- Splits one vacuum line to four suction cups on a bar.
- Datum: the middle of the bar's length, on its lower slot, at the bar's side face.
- The slot takes M8 slot nuts anywhere along it.
- Four 12 mm hoses leave away from the bar, on G1/4 fittings 19 across flats with 9 mm threads.
- One supply hose arrives at the +x end on a G1/4 elbow that sticks out 30.
- Cup holders limit the room to x -98 to 122. The panel comes within 67 below the datum.
- Vacuum 0.75 bar, 180 Nl/min; dusty air.
- Moves with a lifting axis, so keep it light.
- 48 a year.

One drilled gallery replaces a string of tees and their joints. The block is 140 x 30 x 60, sawn from 6061 flat bar, with no outside milling. With its elbow it ends at x 100, inside the 122 allowed.

The gallery is 11.8 in diameter, the tapping size of G1/4, so one drill serves both passage and thread. It enters from the +x end, 122 deep, and passes the last port. Four ports at 30 pitch leave 8 between the corners of the fittings. They are drilled 18 deep and threaded 11, so the threads stop just short of the gallery and the drill still breaks into it.

Two M8 screws at x ±40 sit 32 below the gallery's line, in counterbores 6 deep. That leaves 18.6 of metal between counterbores and gallery. Behind the gallery, 7 mm of wall remain toward the bar.

The part in CadQuery (millimetres):

```python
"""Manifold."""

import math
import cadquery as cq

CLEAR = {3: 3.4, 5: 5.5, 6: 6.6, 8: 9, 10: 11, 12: 13.5, 16: 17.5, 20: 24}  # clearance holes
G14 = 13.157
G14_CORE = 11.8
COUNTERBORE = 15
MANIFOLD_SUNK = 6
PORT_THREAD = 11
MANIFOLD, MANIFOLD_PORTS, MANIFOLD_SCREW_X = (140, 30, 60), (-45, -15, 15, 45), 40
MANIFOLD_SCREW_Z, GALLERY_Y, GALLERY_Z, GALLERY_L, PORT_DEPTH = 10, 13, 42, 122, 18
X = cq.Vector(1, 0, 0)
Y = cq.Vector(0, 1, 0)


def holes(body, points, along, d, depth):
    """Round holes that start at the points and run along a direction."""
    rods = [cq.Solid.makeCylinder(d / 2, depth, cq.Vector(*p), along) for p in points]
    return body.cut(cq.Workplane().newObject(rods))


def drilled(body, points, along, d, depth):
    """Blind holes that end in the point of a 118 degree drill."""
    tip = d / 2 / math.tan(math.radians(59))
    cones = [cq.Solid.makeCone(d / 2, 0, tip, cq.Vector(*p) + along * depth, along) for p in points]
    return holes(body, points, along, d, depth).cut(cq.Workplane().newObject(cones))


def make_manifold():
    """A gallery from the G1/4 port at its end feeds four G1/4 ports in its face. The origin is at the block's bottom edge against the bar, 10 below the brief's datum."""
    length, depth, height = MANIFOLD
    ports, inlet = [(x, depth, GALLERY_Z) for x in MANIFOLD_PORTS], [(length / 2, GALLERY_Y, GALLERY_Z)]
    screws = [(MANIFOLD_SCREW_Z, x) for x in (-MANIFOLD_SCREW_X, MANIFOLD_SCREW_X)]
    manifold = cq.Workplane("XY").box(length, depth, height, centered=(True, False, False))
    manifold = drilled(manifold, inlet, -X, G14_CORE, GALLERY_L)
    manifold = holes(manifold, inlet, -X, G14, PORT_THREAD)
    manifold = drilled(manifold, ports, -Y, G14_CORE, PORT_DEPTH)
    manifold = holes(manifold, ports, -Y, G14, PORT_THREAD)
    return (
        manifold.copyWorkplane(cq.Workplane("ZX", origin=(0, depth, 0)))
        .pushPoints(screws)
        .cboreHole(CLEAR[8], COUNTERBORE, MANIFOLD_SUNK)
    )


result = make_manifold()
```
